Four soft fingers hang at 90° steps and curl inward under air until they close a bowl. Design the finger without its inner cover. Datum: where the middle of its inner face leaves the holder. Depths run down, heights outward.

- Opposite inner faces are 45 mm apart. Neighbours should meet on the diagonals after about 50° of curl.
- A 1.5 mm cover, of the finger's full outline, is bonded on the inside. It closes any chamber.
- Holder pocket: 5 high, 45 wide up to height 2.5 and 42 wide beyond. It reaches height 6.9, and 7.9 in the top 1.5 mm, with a 45° slope between. The root must be squeezed by 0.6.
- An air tube, 2.5 outside, comes straight down at height 5 and ends at depth 1. It must seal.
- Air: 100 kPa, at most 120.
- Load: a quarter of 55 g of food.

Vented, the finger must straighten by itself. It may hang 50 mm down. Food contact, frequent washing; forty a year.

Curling needs an outside that grows and an inside that does not. Six hollow ribs stand outward to 8.5 mm, at a 4.2 mm pitch with 1 mm gaps. Their 0.8 mm walls swell and push each other apart, while the 1.5 mm cover holds the inner face back.

Food-grade silicone, Shore 40A, stretches enough and springs back when vented. The finger is moulded flat. All chambers are straight slots, 1.6 mm wide and open toward the cover, so the core pulls straight out.

The flange is 44.6 mm wide at the holder and narrows to a point at 43 mm, so that neighbours can meet on the diagonals. The ribs narrow with it, from 31.5 to 14 mm. A chamber along each edge swells into a lip that closes the seam. The tip is solid.

The root is 7.5 mm thick with its cover, 0.6 more than the pocket, and has a bead for the groove. The tube's seat is 2 mm wide and grips the 2.5 mm tube.

CAD program (FreeCAD, mm):

```python
"""Finger body."""

import math
import FreeCAD as App
import Part
from FreeCAD import Vector

FINGER_SPAN, FINGER_L, SEAM_GAP = 45, 43, 0.2  # the span lies between opposite inner faces
SHIELD, POINT_W = ((12, 19.9), (24, 14.6)), 0.4  # depth and half width along the flange's edge, and the flat at its point
COVER_T, SKIN_T, FINGER_T = 1.5, 1, 8.5
RIBS, RIB_PITCH, RIB_GAP, RIB_W, RIB_STEP, RIB_ROUND = 6, 4.2, 1, 31.5, 3.5, 0.5  # each rib is one step narrower than the one above
WALL, CHANNEL_W, CHANNEL_H = 0.8, 2, 1  # round every chamber, and the way between them
LIP_T, LIP_L = 7.5, 29.5  # the edge chambers, which are as thick as a rib and run beside the ribs' ends
TIP_W, TIP_T = 10.5, 4
ROOT_L, ROOT_W, ROOT_T = 5, 42, LIP_T
BEAD_H = 1.5
PORT_HEIGHT, PORT_GRIP, PORT_WEB = 5, 0.5, 5.4
FLANGE_W = FINGER_SPAN - 2 * SEAM_GAP
RIB_T = RIB_PITCH - RIB_GAP
SLOT_W = RIB_T - 2 * WALL
LIP_LEAN = math.atan(RIB_STEP / 2 / RIB_PITCH)
PORT_L = ROOT_L + RIB_GAP + WALL
TUBE_D = 2.5


def block(width, top, length, height):
    """A box on the cover, centred across, that starts at a depth and runs down the finger."""
    return Part.makeBox(width, height, length, Vector(-width / 2, -COVER_T - height, -top - length))


def side_prism(points, width):
    """A side view, given as (y, z), extruded evenly to both sides."""
    corners = [Vector(-width / 2, y, z) for y, z in points]
    return Part.Face(Part.makePolygon(corners + corners[:1])).extrude(Vector(width, 0, 0))


def shield(height, thickness):
    """The outline of cover and flange. Curled, its edges meet their neighbours' on the diagonals."""
    edge = [(FLANGE_W / 2, 0), *[(half, -depth) for depth, half in SHIELD], (POINT_W / 2, -FINGER_L)]
    right, left = Part.BSplineCurve(), Part.BSplineCurve()
    right.interpolate([Vector(x, 0, z) for x, z in edge])
    left.interpolate([Vector(-x, 0, z) for x, z in edge])
    top = Part.makePolygon([
        Vector(FLANGE_W / 2, 0, 0),
        Vector(FLANGE_W / 2, 0, ROOT_L),
        Vector(-FLANGE_W / 2, 0, ROOT_L),
        Vector(-FLANGE_W / 2, 0, 0),
    ])
    point = Part.LineSegment(Vector(-POINT_W / 2, 0, -FINGER_L), Vector(POINT_W / 2, 0, -FINGER_L))
    plan = Part.Face(Part.Wire(top.Edges + [left.toShape(), point.toShape(), right.toShape()]))
    return plan.translated(Vector(0, -height, 0)).extrude(Vector(0, -thickness, 0))


def rib_depth(index):
    return RIB_GAP + RIB_T / 2 + index * RIB_PITCH


def rib(index):
    """One rib with its upright edges rounded."""
    box = block(RIB_W - index * RIB_STEP, rib_depth(index) - RIB_T / 2, RIB_T, FINGER_T - COVER_T)
    return box.makeFillet(RIB_ROUND, [e for e in box.Edges if e.BoundBox.YLength > 1])


def slot(index):
    """The chamber in one rib, with round ends."""
    x = (RIB_W - index * RIB_STEP - 2 * WALL - SLOT_W) / 2
    y, z, r = -COVER_T, -rib_depth(index), SLOT_W / 2
    outline = [
        Part.LineSegment(Vector(-x, y, z - r), Vector(x, y, z - r)),
        Part.Arc(Vector(x, y, z - r), Vector(x + r, y, z), Vector(x, y, z + r)),
        Part.LineSegment(Vector(x, y, z + r), Vector(-x, y, z + r)),
        Part.Arc(Vector(-x, y, z + r), Vector(-x - r, y, z), Vector(-x, y, z - r)),
    ]
    face = Part.Face(Part.Wire([curve.toShape() for curve in outline]))
    return face.extrude(Vector(0, -(FINGER_T - WALL - COVER_T), 0))


def lip_x(depth, across):
    """x on the right edge chamber, at a depth and so far across from its inner wall."""
    return RIB_W / 2 - (depth - RIB_PITCH) * math.tan(LIP_LEAN) + (RIB_GAP + across) / math.cos(LIP_LEAN)


def lips(inset, top, height):
    """Both edge chambers, their outlines drawn in all round."""
    corners = [(top, inset), (LIP_L - inset, inset), (LIP_L - inset, RIB_T - inset), (top, RIB_T - inset)]
    points = [Vector(lip_x(depth, across), -COVER_T, -depth) for depth, across in corners]
    strip = Part.Face(Part.makePolygon(points + points[:1])).extrude(Vector(0, -height, 0))
    low_edges = [e for e in strip.Edges if e.BoundBox.YLength > 1 and e.CenterOfMass.z < -LIP_L / 2]
    strip = strip.makeFillet(RIB_ROUND, low_edges)
    return [strip, strip.mirror(Vector(0, 0, 0), Vector(1, 0, 0))]


def ways(grow, height):
    """The channel down the middle, and the first rib's branches to the edge chambers"""
    branch_w = SLOT_W + 2 * grow
    return [
        block(CHANNEL_W + 2 * grow, rib_depth(0), (RIBS - 1) * RIB_PITCH, height),
        block(2 * lip_x(rib_depth(0), RIB_T / 2), rib_depth(0) - branch_w / 2, branch_w, height),
    ]


def finger_root():
    """The root, with the bead on its outer face"""
    shoulder = ROOT_L - BEAD_H
    return side_prism([
        (-COVER_T, 0),
        (-COVER_T, ROOT_L),
        (-FINGER_T, ROOT_L),
        (-FINGER_T, shoulder),
        (-ROOT_T, shoulder - FINGER_T + ROOT_T),
        (-ROOT_T, 0),
    ], ROOT_W)


def finger_skin():
    """The finger body's outside: tip, flange, root, ribs and edge chambers."""
    tip_top = RIBS * RIB_PITCH + RIB_GAP
    tip = side_prism([(-COVER_T, -tip_top), (-FINGER_T, -tip_top), (-TIP_T, -FINGER_L), (-COVER_T, -FINGER_L)], TIP_W)
    tip = tip.common(shield(0, FINGER_T))
    parts = [shield(COVER_T, SKIN_T), finger_root()]
    parts += [rib(index) for index in range(RIBS)]
    parts += lips(0, 0, LIP_T - COVER_T)
    parts.append(block(PORT_WEB, 0, RIB_GAP, LIP_T - COVER_T))  # carries the tube's seat across the first gap
    parts += ways(WALL, CHANNEL_H + WALL)
    return tip.multiFuse(parts).removeSplitter()


def finger_air():
    """The chambers and their channels: straight slots, open toward the cover"""
    parts = ways(0, CHANNEL_H)
    parts += [slot(index) for index in range(RIBS)]
    parts += lips(WALL, RIB_GAP + WALL, LIP_T - WALL - COVER_T)
    return parts[0].multiFuse(parts[1:]).removeSplitter()


def finger_port():
    """The seat of the tube, drawn tight round it; it opens into the first rib."""
    return Part.makeCylinder((TUBE_D - PORT_GRIP) / 2, PORT_L, Vector(0, -PORT_HEIGHT, ROOT_L - PORT_L))


result = finger_skin().cut(finger_air()).cut(finger_port()).removeSplitter()
Part.show(result)
```
